On top of a drone's body sits a small platform for the flight controller, which is taped down and measures up to 90 × 60 mm. Design that platform. It rests on four hexagonal pillars, 5.5 mm across flats, on a 113 mm square about its centre. Each pillar has an M3 thread in its top, and the screw heads are 5.5 mm across. When the controller sits elsewhere, a sensor or antenna foot must fit at the centre instead; these have four M2 holes on circles of 18 to 26 mm. Reckon with 200 g on the platform and three times its weight in a hard landing. Mass counts, and the drone flies in dust and dew. We build 300 drones a year, with one platform each.

Six newtons on a 113 mm span is a small load, so thickness is where mass can be saved. I take 1.5 mm carbon laminate. Treated as a beam 116.5 mm wide with a modulus of 45 GPa, it sags about 0.1 mm.

A 116.5 mm square covers the controller, but its edges would pass only 0.15 mm outside the screw holes. I therefore add a round ear of 4.5 mm radius at each corner, which leaves 2.9 mm around the 3.2 mm hole and supports the whole screw head. The ears run into the sides with 3 mm radii.

At the centre, four radial slots 2.2 mm wide take M2 screws on any circle from 18 to 27 mm, so one pattern serves every foot. All of it is drilled and routed from one side of the sheet, with no second setup.

The part in CadQuery (millimetres):

```python
"""Deck."""

import cadquery as cq

CLEAR = {2: 2.2, 2.5: 2.8, 3: 3.2, 4: 4.2}
POST_SQUARE = 113
DECK, DECK_T, DECK_EAR_R, DECK_BLEND = 116.5, 1.5, 4.5, 3
DECK_SLOT_W, DECK_SLOT_R = 2.2, (9, 13.5)


def grid(dx, dy):
    return [(sx * dx / 2, sy * dy / 2) for sx, sy in ((1, 1), (-1, 1), (-1, -1), (1, -1))]


def slots(width, radii, first):
    """Four radial slots whose end centres lie at radii."""
    return (
        cq.Workplane("XY")
        .polarArray(sum(radii) / 2, first, 360, 4)
        .slot2D(radii[1] - radii[0] + width, width)
        .extrude(DECK_T)
    )


POST_HOLES = grid(POST_SQUARE, POST_SQUARE)


def deck_shape():
    return (
        cq.Workplane("XY")
        .rect(DECK, DECK)
        .extrude(DECK_T)
        .pushPoints(POST_HOLES)
        .circle(DECK_EAR_R)
        .extrude(DECK_T)
        .edges("|Z")
        .filter(lambda e: abs(max(abs(e.Center().x), abs(e.Center().y)) - DECK / 2) < 1e-4)
        .fillet(DECK_BLEND)
        .cut(slots(DECK_SLOT_W, DECK_SLOT_R, 0))
    )


deck = (
    deck_shape()
    .faces(">Z")
    .workplane(origin=(0, 0, 0))
    .pushPoints(POST_HOLES)
    .hole(CLEAR[3])
)

result = deck
```
